Two of a quadcopter's four rotors turn anticlockwise, seen from above, and each needs a propeller of 127 to 132 mm that lifts 15 N at 30,000 rpm from a motor with 0.18 N m. It sits on a flat seat 12 mm across, is centred by a ground 4.97 mm land that reaches 5 mm above the seat, and is clamped by an M5 nut with an 11 mm flange; the stud stands 13 mm proud and the nut needs 6 mm of it. The nearest fixed piece is 67.4 mm from the axis. Propellers hit branches and are thrown away often; 800 a year are fitted.

A twisted blade that is replaced often calls for moulding, and polycarbonate bends before it breaks. Three blades reach 64.7 mm, which leaves 2.7 mm to the nearest piece.

At 45 mm radius the blade rises 3.6 mm over a 10.2 mm chord, a pitch of about 100 mm a turn. Thickness falls from 2.4 mm at the root to 1.2 mm and stays there to the tip, so that the mould fills. The nose is round and the trailing edge 0.3 mm.

A 0.97 g blade centred at 29 mm pulls with 278 N, or about 18 MPa at the root. Its 5 N of lift adds some 35 MPa of bending. Polycarbonate yields near 60 MPa, so the margin is small and needs a spin test.

The hub is 6.5 mm high, which leaves the nut its full thread. Its 5.0 mm bore has no draft, because it centres the propeller. Three small cores thin the hub.

The part in CadQuery (millimetres):

```python
"""Anticlockwise propeller."""

import math
import cadquery as cq

LEAD_IN = 0.3
HUB_D, HUB_H, HUB_BORE, HUB_DRAFT, BLADES = 13.0, 6.5, 5.0, 0.8, 3  # the bore has no draft: it centres on the shaft's land
HUB_CORE_D, HUB_CORE_R, HUB_CORE_L = 1.8, 4.5, 4.5
TRAILING_EDGE, BLADE_CAMBER = 0.3, 0.025
BLADE_NOSE, BLADE_TAIL = 2.5, 2.0  # the elliptic nose's length, in thicknesses; the length over which the tail thins to its edge
CHORD_STATIONS = (1, 0.93, 0.85, 0.75, 0.6, 0.4, 0.25, 0.12, 0.04, 0.01, 0)  # parts of the chord, from the nose
BLADE = [(4.5, -3.0, 3.4, 1.6, 5.0, 2.4), (9, -4.3, 5.6, 1.1, 5.6, 2.2), (16, -5.0, 7.4, 0.7, 5.9, 1.9), (25, -5.0, 8.6, 0.7, 5.9, 1.6), (35, -3.8, 9.0, 1.0, 5.8, 1.4),
         (45, -2.0, 8.2, 1.8, 5.4, 1.2), (54, -1.0, 6.3, 2.7, 4.9, 1.2), (60, -0.7, 4.3, 3.3, 4.6, 1.2), (64.7, -0.5, 1.7, 3.8, 4.3, 1.2)]


def lean(length, angle):
    """How far a drafted wall leans over that length."""
    return length * math.tan(math.radians(angle))


def blade_line(row, side, hand):
    """Points from trailing to leading edge on a blade's back (side 1), face (-1) or camber line (0)."""
    radius, trailing, leading, z_trailing, z_leading, thickness = row
    chord, points = leading - trailing, []
    nose, tail = min(BLADE_NOSE * thickness / chord, 0.4), min(BLADE_TAIL / chord, 0.5)
    for s in CHORD_STATIONS:
        middle = z_leading + s * (z_trailing - z_leading) + 4 * BLADE_CAMBER * chord * s * (1 - s)
        into_nose, into_tail = max(1 - s / nose, 0), max(1 - (1 - s) / tail, 0)
        half = (thickness * math.sqrt(1 - into_nose ** 2) - (thickness - TRAILING_EDGE) * into_tail ** 1.6) / 2
        points.append(cq.Vector(radius, hand * (leading - s * chord), middle + side * half))
    return points


def blade_section(row, hand):
    """An aerofoil with a round nose and a thin trailing edge."""
    points = blade_line(row, 1, hand) + blade_line(row, -1, hand)[-2::-1]
    along = [-s ** 0.5 for s in CHORD_STATIONS] + [s ** 0.5 for s in CHORD_STATIONS[-2::-1]]
    return cq.Wire.assembleEdges([cq.Edge.makeSpline(points, parameters=along), cq.Edge.makeLine(points[-1], points[0])])


hand = 1

# hub with its bore and lead-in, the seam turned away from the blades
prop = (
    cq.Workplane("XZ")
    .polyline([
        (HUB_BORE / 2 + LEAD_IN, 0),
        (HUB_D / 2, 0),
        (HUB_D / 2 - lean(HUB_H, HUB_DRAFT), HUB_H),
        (HUB_BORE / 2, HUB_H),
        (HUB_BORE / 2, LEAD_IN),
    ])
    .close()
    .revolve(360, (0, 0, 0), (0, 1, 0))
    .rotate((0, 0, 0), (0, 0, 1), 180)
)

blade = cq.Workplane(obj=cq.Solid.makeLoft([blade_section(row, hand) for row in BLADE]))
core = cq.Workplane(obj=cq.Solid.makeCone(HUB_CORE_D / 2, HUB_CORE_D / 2 - 0.1, HUB_CORE_L)).translate((HUB_CORE_R, 0, 0))

for i in range(BLADES):
    prop = prop.union(blade.rotate((0, 0, 0), (0, 0, 1), i * 360 / BLADES))
for i in range(BLADES):
    prop = prop.cut(core.rotate((0, 0, 0), (0, 0, 1), (i + 0.5) * 360 / BLADES))

result = prop
```
